An LED lamp on a pipe robot needs a housing that also carries away 1.8 W of heat, in drips and splashes, ten a year. Its round board is 22.8 mm across and 1.6 mm thick, has soldered legs behind and is covered in front by 1.5 mm of poured resin; two leads leave sideways through a rubber grommet for a 4.5 mm hole. The housing is held from behind by one M3 screw, which reaches 4 mm past the mounting face; measured from the lamp's axis, a screw head passes 13.8 mm below, a disc whose top is 9 mm below reaches 6 mm ahead of that face, and a plug with its leads hangs down to 7.9 mm above, between 2 and 8 mm ahead of the face.

Heat and a round board point to a cup turned from 6061 aluminium, anodised black.

The front is 25 mm across, which clears the screw head below by 1.3 mm. Its seat is 23.1 mm wide and 4.5 mm deep; board and resin fill 3.1 mm, so a rim is left to hold the resin while it sets. The board rests on a ledge 0.8 mm wide, bedded in resin that passes heat to the wall. Behind it the bore is 21.5 mm, to clear the soldered legs.

The plug above and the disc below leave no room for a full-width body, so the first 10 mm are a 15 mm shank, which clears the disc by 1.5 mm, and a cone widens from there. The leads run through an 11 mm well in the shank and out by a 4.5 mm side hole. The floor is 4.5 mm thick and tapped M3, so the screw has 4 mm of thread and doesn't reach the leads.

CAD program (CadQuery, mm):

```python
"""Lamp cup."""

import cadquery as cq

M3 = 3
LEAD_IN = 0.3
SLEEVE_HOLE = 4.5
LAMP_D = 25
LAMP_LENGTH = 23
LAMP_SHANK, LAMP_SHANK_LENGTH, LAMP_CONE = 15, 10, 5
LAMP_SEAT, LAMP_SEAT_DEPTH, LAMP_ROOM, LAMP_ROOM_DEPTH = 23.1, 4.5, 21.5, 7.5  # inside of the cup
LAMP_WELL = 11
LAMP_FLOOR = 4.5
LAMP_LEAD_AT = 7.3

seat, room = LAMP_LENGTH - LAMP_SEAT_DEPTH, LAMP_LENGTH - LAMP_ROOM_DEPTH
cup = (
    cq.Workplane("XZ")
    .polyline([
        (M3 / 2, 0), (LAMP_SHANK / 2, 0), (LAMP_SHANK / 2, LAMP_SHANK_LENGTH), (LAMP_D / 2, LAMP_SHANK_LENGTH + LAMP_CONE), (LAMP_D / 2, LAMP_LENGTH),
        (LAMP_SEAT / 2 + LEAD_IN, LAMP_LENGTH), (LAMP_SEAT / 2, LAMP_LENGTH - LEAD_IN), (LAMP_SEAT / 2, seat), (LAMP_ROOM / 2, seat), (LAMP_ROOM / 2, room),
        (LAMP_WELL / 2, room - (LAMP_ROOM - LAMP_WELL) / 2), (LAMP_WELL / 2, LAMP_FLOOR), (M3 / 2, LAMP_FLOOR),
    ])
    .close()
    .revolve(360, (0, 0, 0), (0, 1, 0))
)
cup = cup.cut(cq.Workplane("YZ").moveTo(0, LAMP_LEAD_AT).circle(SLEEVE_HOLE / 2).extrude(-LAMP_D))

result = cup
```
